Two stops on the back of a picker's rail set how far its carriage travels. Each softens the arrival with a shock absorber, then stops the carriage dead.

Datum: the middle of the rail's T-slot, on the rail's back face.
- The slot's mouth is 8 mm wide, its lips 2.5 mm thick, with an M6 T-nut inside. The rail's edge is 42 mm above.
- A 12 mm push rod runs along the rail, 17 mm back and 31 up, and must pass freely.
- The absorber has an M12×1 thread 43 mm long and a 10 mm stroke.
- The carriage's bracket presents a flat face from 4 to 30 mm back and from 7 to 60 up.
- About 10 kg arrives at 0.4 m/s, pushed by 157 N.
- The stop must be movable along the rail with one key, from behind, and must not tilt.
- One stop faces outward and one inward. Together that makes 600 a year.

The rod passes through the space where the stop must stand, so the block surrounds it with a 13 mm hole, 0.5 mm clear all round. The absorber goes 23 mm above the rod, where the bracket's flat face still meets it.

The M12×1 thread runs right through the 24 mm thickness. An absorber can enter from either side, so one piece serves at both ends of the travel. The block's own face makes the final stop.

The absorber's push, 54 mm above the slot, tries to tilt the block. A tongue 7.8 mm wide and 2 mm high fits the 8 mm mouth and keeps it square. One M6 screw from behind pulls it on to the rail; its head sits in a counterbore that leaves 18 mm under it. The tongue is cut away round the screw.

It is milled from 6061 block: one outline with holes along it, the screw hole from behind, and the tongue's sides and gap from the front. Above the rail's edge the block stands 5 mm back.

CAD program (CadQuery, mm):

```python
"""Kick stop."""

import cadquery as cq

CLEARANCE = {3: 3.4, 4: 4.5, 5: 5.5, 6: 6.6, 8: 9, 10: 11, 12: 13}
CAP_HEAD = {3: (5.5, 2.5), 4: (7, 3), 5: (8.5, 4), 6: (10, 5), 8: (13, 6), 10: (16, 8), 12: (18, 10)}  # ISO 4762: head, key
RAIL_D = 42
RAIL_Y = 62
RAIL_UP = 27
T_SLOT_Z = 18
KICK_Y = 100
KICK_UP = 76
PUSH_D = 12
KICK_STOP_T, KICK_DAMPER_UP, KICK_SCREW_SEAT = 24, 23, 18
TONGUE_W, TONGUE_H = 7.8, 2  # keys the kick stop in the T-slot

ROD_Z = KICK_UP - RAIL_UP
STOP_ROD_Y, STOP_ROD_Z = KICK_Y - RAIL_Y - RAIL_D / 2, ROD_Z - T_SLOT_Z  # the push rod, from the T-slot's mouth
KICK_STOP_D = STOP_ROD_Y + 12
top = STOP_ROD_Z + KICK_DAMPER_UP + 12

body = (
    cq.Workplane("YZ")
    .polyline([(0, -12), (KICK_STOP_D, -12), (KICK_STOP_D, top), (5, top), (5, 42), (0, 34)])
    .close()
    .extrude(-KICK_STOP_T)
)
body = body.edges("|X and >Y and <Z").fillet(3)
body = body.edges("|X and >Z").fillet(8)
body = body.edges(cq.selectors.NearestToPointSelector((-KICK_STOP_T / 2, 5, 42))).fillet(6.5)

tongue = (
    cq.Workplane("XZ", origin=(-KICK_STOP_T / 2, 0, 0))
    .rect(KICK_STOP_T, TONGUE_W)
    .extrude(TONGUE_H)
)
tongue_gap = cq.Workplane("XZ", origin=(-KICK_STOP_T / 2, 0, 0)).circle(10 / 2).extrude(TONGUE_H)

result = (
    body.union(tongue.cut(tongue_gap))
    # push rod
    .faces(">X").workplane(origin=(0, STOP_ROD_Y, STOP_ROD_Z))
    .hole(PUSH_D + 1)
    # M12 x 1 damper
    .faces(">X").workplane(origin=(0, STOP_ROD_Y, STOP_ROD_Z + KICK_DAMPER_UP))
    .hole(12)
    # M6 screw into the T-slot
    .faces(">Y").workplane(origin=(-KICK_STOP_T / 2, KICK_STOP_D, 0))
    .cboreHole(CLEARANCE[6], CAP_HEAD[6][0] + 1, KICK_STOP_D - KICK_SCREW_SEAT)
)
```
